The deck covers an incubator's foamed chamber, carries the electrics and closes their compartment behind. x from the middle, y from the front, z from the floor.

- **Underside:** z = 1193, on foam and the rear wall's flange (y = 520 to 540).
- **Side panels:** inner faces x = ±329; top and rear flanges reach in to ±310, the rear ones at y = 649.
- **Front panel:** inner face y = 1, side flanges to y = 20.
- **Hinge plate on the deck:** x = 268 to 326, y = 1 to 7; door pulls 108 N × 314/804 = 42 N.
- **Lid:** z = 1349.
- **14 mm soft sleeves, foam-tight:** (-130, 425), (130, 425), (-120, 120).
- **Cable grommet, 26 mm seat:** (-100, 560).
- **M4 earth studs:** (160, 540), (-100, 380), (-135, 380).
- **Board standoffs, 4.2 mm:** x = ±64, y = 211 and 289; also (-32, 289).
- **Mains inlet, rear:** 27 × 31 mm body at x = 200, z = 1275, ST2.9 screws 36 mm apart.

1000 a year.

One sheet can be both the compartment's floor and its back, which saves a part and a seam. I laser cut it from 1 mm DC01, make five bends, and powder coat it after welding. The earth studs and standoffs are pressed in before that, so their threads must be masked: paint on the studs could insulate the earth wires.

The back rises 156 mm to the lid and turns forward 20 mm at the top to support it. That flange ends at x = ±308, between the side panels' own flanges. The back itself lies against their rear flanges, where it is welded.

The floor's sides and front turn up 20 mm for welding. The front flange stops at x = ±255, 13 mm short of the hinge plate, which can then stand directly on the floor. The side flanges start at y = 21, behind those of the front panel.

The three sleeve holes are 13 mm for 14 mm sleeves, so the edge grips them and holds the foam back. The cable hole lies behind the chamber's rear wall, so the cables can drop to the machinery without crossing the foam. The inlet has 0.25 mm of play on each side.

The part in OpenSCAD (millimetres):

```openscad
// Deck.

$fn = 96;

W = 660;
D = 650;
H = 1350;
T = 1;
LIP = 20;
IN = W / 2 - T;
TOP = H - T;
// the foamed case
MID_Z = 778;
CASE_H = 830;
BULK_Y = 520;
DECK_Z = MID_Z + CASE_H / 2;
SLEEVE_D = 14;
SLEEVE_GRIP = 1;
LAMP_Y = 120;
LAMP_LEAD = -120;
PROBE = [-130, 425];
BULB = [130, 425];
CEILING_HOLES = [PROBE, BULB, [LAMP_LEAD, LAMP_Y]];
POWER_AT = [0, 250];
POWER_HOLES = concat([for (x = [-64, 64], y = [-39, 39]) [x, y]], [[-32, 39]]);  // the last stands under the terminals
INLET_AT = [200, 1275];
INLET_SCREW = 18;
EARTHS = [[160, 540], [-100, 380], [-135, 380]];
TRUNK = [-100, 560];

back = D - T;
rim = DECK_Z + LIP;

module front(y = 0) {
    translate([0, y, 0]) rotate([90, 0, 0]) children();
}

module side(x = 0) {
    translate([x, 0, 0]) rotate([90, 0, 90]) children();
}

module plan(z = 0) {
    translate([0, 0, z]) children();
}

module drill(points, d, reach = 6) {
    for (p = points)
        translate(p) cylinder(d = d, h = 2 * reach, center = true);
}

module pierce(points, size, reach = 6) {
    for (p = points)
        translate(p) cube([size[0], size[1], 2 * reach], center = true);
}

function toward(a, b) = (b - a) / norm(b - a);

// One skin of a sheet with square bends, at a depth below its outside
function skin(points, depth, t) =
    let (n = len(points) - 1, r = 2 * t - depth)
    concat(
        [points[0] + depth * toward(points[1], points[2])],
        [for (i = [1 : n - 1])
            let (u = toward(points[i], points[i - 1]),
                 v = toward(points[i], points[i + 1]),
                 centre = points[i] + 2 * t * (u + v))
            for (a = [0 : 360 / $fn : 90])
                centre - r * (cos(a) * v + sin(a) * u)],
        [points[n] + depth * toward(points[n - 1], points[n - 2])]
    );

// Bent sheet: the points run round its outside
module folded(points, length, t = T) {
    outside = skin(points, 0, t);
    inside = skin(points, t, t);
    linear_extrude(length)
        polygon(concat(outside, [for (i = [len(inside) - 1 : -1 : 0]) inside[i]]));
}

difference() {
    union() {
        front(back - LIP)
            folded([[-IN, rim], [-IN, DECK_Z], [IN, DECK_Z], [IN, rim]], back - 2 * LIP - T);
        side(2 * T - IN)
            folded([[3 * T, DECK_Z], [back, DECK_Z], [back, TOP - 2 * T]], 2 * (IN - 2 * T));
        side(-255)
            folded([[T, rim], [T, DECK_Z], [BULK_Y, DECK_Z]], 510);
        side(LIP - IN + T)
            folded([[back, rim], [back, TOP], [back - LIP, TOP]], 2 * (IN - LIP - T));
    }
    plan(DECK_Z) {
        drill(CEILING_HOLES, SLEEVE_D - SLEEVE_GRIP);
        drill([TRUNK], 26);
        drill(EARTHS, 4);
        drill([for (p = POWER_HOLES) POWER_AT + p], 4.2);
    }
    front(back) {
        pierce([INLET_AT], [27.5, 31.5]);  // IEC 60320 C14 with fuse drawer
        drill([for (x = [-INLET_SCREW, INLET_SCREW]) INLET_AT + [x, 0]], 2.2);
    }
}
```
